- Job: carry one row of 4.5 mm balls between the fixed and middle members of a server rail, and serve as the spacer that ends their travel.
- Datum: the line of ball centres, with u towards the fixed member and w across.
- Fixed member: a hollow raceway of 2.34 mm radius whose flanks lean inwards at 24°; it leaves w ±4.4.
- Middle member: comes as near as u = -1.7.
- End of travel: the cage is squeezed between a front stop and a rear lug, whose faces are then 291 mm apart. The force is 125 N. The stop covers only about 30% of the cage's end, centred 1.7 mm off the middle in w; the lug presses 0.7 mm off it the other way.
- Rolling load: 189 N a rail on two such rows, hung far out in front, so the row's ends carry most of it.
- The balls must stay in the cage while the rail is put together; they enter from the +u side.
- Greased; dry room.
- 120,000 a year.

The cage has to hold its balls, run quietly in grease and take a push from end to end. I mould it in acetal as a strip 291 mm long, 8 mm wide and 2.35 mm thick. Its sloped edges follow the raceway, and its back lies at u = -1.45, about 0.3 mm clear of the middle member.

There are 18 pockets. Seven stand at 8 mm pitch at each end, where the overhung load is carried, and four are spread between. Each pocket is a sphere 0.1 mm larger in radius than the ball. The mouth on the +u side is 0.08 mm smaller in radius than the ball, so a ball snaps in and stays. As drawn, though, the strip can't be relied on to pull off the ball-ended core pins: their 4.70 mm balls must come out through a 4.34 mm mouth, a stretch of about 8%, and warm acetal stands about 5%. Before the mould is cut, the pockets must come down to 2.30 mm radius and the strip's +u face to u = 0.67. The mouth is then 4.40 mm and the stretch 4.5%; the ball keeps 0.05 mm of play all round and a lip 0.05 mm under its radius, and the section at a pocket stays the same.

At a pocket about 5.9 mm² of section remains. The 125 N squeeze gives 21 MPa there on average. The front stop presses 1.7 mm off the middle, and the two sides of a pocket lie 5.87 mm apart, so the nearer side of the first pocket takes 125 × (0.5 + 1.7 / 5.87) = 99 N on half the section, or 33 MPa. Acetal yields at about 60 MPa, so it holds, and the raceway around the strip keeps it from bowing.

CAD program (OpenSCAD, mm):

```openscad
// Outer cage. Its balls' centres lie on the x axis; they snap in from +z, past a lip 0.08 under their radius.

$fn = 48;

BALL = 4.5; // graded to the gauged raceways
MIDDLE_TRAVEL = 290;
STOP_X = 9;
LUG_X = 590;
STRIP_L = LUG_X - STOP_X - MIDDLE_TRAVEL; // outer cage
STRIP_W = 8; STRIP_LAND = 0.6; STRIP_TAPER = 38; STRIP_SEAT = 1.45; STRIP_LIP = 0.9; // it follows the raceway with 0.3 of play
STRIP_ROW = concat([for (x = [6:8:54]) x], [88, 126]); // balls from each end
STRIP_POCKETS = concat(STRIP_ROW, [for (x = STRIP_ROW) STRIP_L - x]);

land_z = STRIP_LAND - STRIP_SEAT;
top_y = STRIP_W / 2 - (STRIP_LIP - land_z) * tan(STRIP_TAPER);
eps = 0.01;

module strip() {
    rotate([90, 0, 90])
        linear_extrude(height = STRIP_L)
            polygon([
                [-STRIP_W / 2, -STRIP_SEAT],
                [STRIP_W / 2, -STRIP_SEAT],
                [STRIP_W / 2, land_z],
                [top_y, STRIP_LIP],
                [-top_y, STRIP_LIP],
                [-STRIP_W / 2, land_z]
            ]);
}

// the zone of the sphere between the strip's two faces
module pocket(r = BALL / 2 + 0.1, steps = 6) {
    low = asin((-STRIP_SEAT - eps) / r);
    high = asin((STRIP_LIP + eps) / r);
    arc = [for (i = [0:steps]) let (a = low + (high - low) * i / steps) r * [cos(a), sin(a)]];
    rotate_extrude()
        polygon(concat([[0, arc[0][1]]], arc, [[0, arc[steps][1]]]));
}

difference() {
    strip();
    for (x = STRIP_POCKETS)
        translate([x, 0, 0])
            pocket();
}
```
